A rolling robot lands on the ends of its struts, and this part is what meets the floor there. Sixty are needed a year, for hard, dry indoor floors.

Measure from the flange face it sits on, which is 60 mm across:

- The hub above that face is 54 mm across, with ribs up to 24 mm high.
- A sheave housing, 12 mm wide and of 11 mm radius, is centred 10.9 mm off axis and 22.1 mm up.
- Ropes leave at bearings ±45° and ±117° through 7 mm eyelets, whose edges reach 20.2 mm up where they pass the cap's wall. The ropes slope back past the flange and may swing sideways.
- The hub has eight radial 1.7 mm pilot holes, 5 mm up, 17° either side of each rope.
- Blows reach 2.3 kN, at any angle from end-on to the edge.
- It must be replaceable when worn, with the ropes in place.

It is a wear part that has to clear four ropes, so it is a single PA12 shell, powder printed dome up, that lifts off once eight tapping screws are out.

The outside is a dome of 52 mm radius with a 3 mm rounded edge, so the strut can roll from its tip onto its rim without a sharp corner. The crown is 8 mm thick and clears the sheave housing by about 1 mm.

A 4 mm crown would be too thin for a blow on the dome. The floor meets it on a patch of about 3.5 mm radius, and the handbook sum for a spherical shell gives 0.68 × 2300 × 1.4 / 4² = 137 MPa of bending. Less 27 MPa of compression, that leaves about 110 MPa of tension inside, against 45 MPa for this nylon. It would also give by about 1.4 mm, so it could strike the sheave housing. At 8 mm the bending is 0.82 × 2300 × 1.4 / 8² = 41 MPa. Less 7 MPa of compression, that leaves about 34 MPa of tension, and the crown gives by 0.4 mm. The housing fixes the inside, so the thickness goes on outside: the skirt is 35 mm high, and the tip stands 44.5 mm from the flange.

The rim sits on the flange, and 0.25 mm stays free above the ribs, so blows go into the flange. Four notches, 11 mm wide and 21.5 mm high, are open at the rim. They leave 2 mm each side of an eyelet and let the cap slide off over the ropes. Between them, at the screw holes, the skirt keeps about 320 mm² ((136 − 8 × 2.5) × 2.75), so 2.3 kN spread evenly is 7 MPa. A blow on one side is several times that, against about 45 MPa for this nylon, and has to be tested.

The model, in CadQuery:

```python
"""Cap."""

from math import sqrt
import cadquery as cq

SIDES = (1, -1)
FLANGE_D = 60
HUB_D = 54
RIB_H = 24
LEAD_IN = 0.5
CAP_SKIRT, DOME_H, CAP_EDGE_R = 35, 9.5, 3
CAP_CROWN, CAP_PLAY = 8, 0.25  # the crown takes an end-on blow without striking the sheave housing
DOME_R = (FLANGE_D**2 / 4 + DOME_H**2) / (2 * DOME_H)
DOME_CENTRE = CAP_SKIRT + DOME_H - DOME_R
STEEP, FLAT = 45, 117  # bearings of the ropes round a node
OUTLET_AT, ANCHOR_AT = (STEEP, -FLAT), (-STEEP, FLAT)
NOTCH_W, NOTCH_H = 11, 21.5
CAP_SCREW_Z, CAP_SCREW_SPREAD, SPOT_DEPTH = 5, 17, 0.3
CAP_SCREW_AT = [side * bearing + way * CAP_SCREW_SPREAD for bearing in (STEEP, FLAT) for side in SIDES for way in SIDES]
TAPPING_CLEAR = 2.5
TAPPING_HEAD = 4.2

rim, bore, room = FLANGE_D / 2, HUB_D / 2 + CAP_PLAY, HUB_D / 2 - 2
inner_r = DOME_R - CAP_CROWN
eaves = DOME_CENTRE + sqrt(inner_r**2 - room**2)

part = (
    cq.Workplane("XZ")
    .moveTo(room, eaves)
    .lineTo(room, RIB_H + CAP_PLAY)
    .lineTo(bore, RIB_H + CAP_PLAY)
    .lineTo(bore, LEAD_IN)
    .lineTo(bore + LEAD_IN, 0)
    .lineTo(rim, 0)
    .lineTo(rim, CAP_SKIRT)
    .threePointArc((rim / 2, DOME_CENTRE + sqrt(DOME_R**2 - (rim / 2) ** 2)), (0, DOME_CENTRE + DOME_R))
    .lineTo(0, DOME_CENTRE + inner_r)
    .threePointArc((room / 2, DOME_CENTRE + sqrt(inner_r**2 - (room / 2) ** 2)), (room, eaves))
    .close()
    .revolve(360, (0, 0, 0), (0, 1, 0))
    .edges(cq.selectors.NearestToPointSelector((0, 0, CAP_SKIRT)))
    .fillet(CAP_EDGE_R)
)

notch = cq.Workplane("YZ", origin=(room, 0, 0)).slot2D(2 * NOTCH_H, NOTCH_W, 90).extrude(rim)
for bearing in (*OUTLET_AT, *ANCHOR_AT):
    part = part.cut(notch.rotate((0, 0, 0), (0, 0, 1), bearing))

seat = cq.Workplane("YZ", origin=(rim - SPOT_DEPTH, 0, CAP_SCREW_Z))
screw = seat.circle(TAPPING_HEAD / 2 + 0.3).extrude(1).union(seat.circle(TAPPING_CLEAR / 2).extrude(-(rim - room)))
for bearing in CAP_SCREW_AT:
    part = part.cut(screw.rotate((0, 0, 0), (0, 0, 1), bearing))

result = part
```
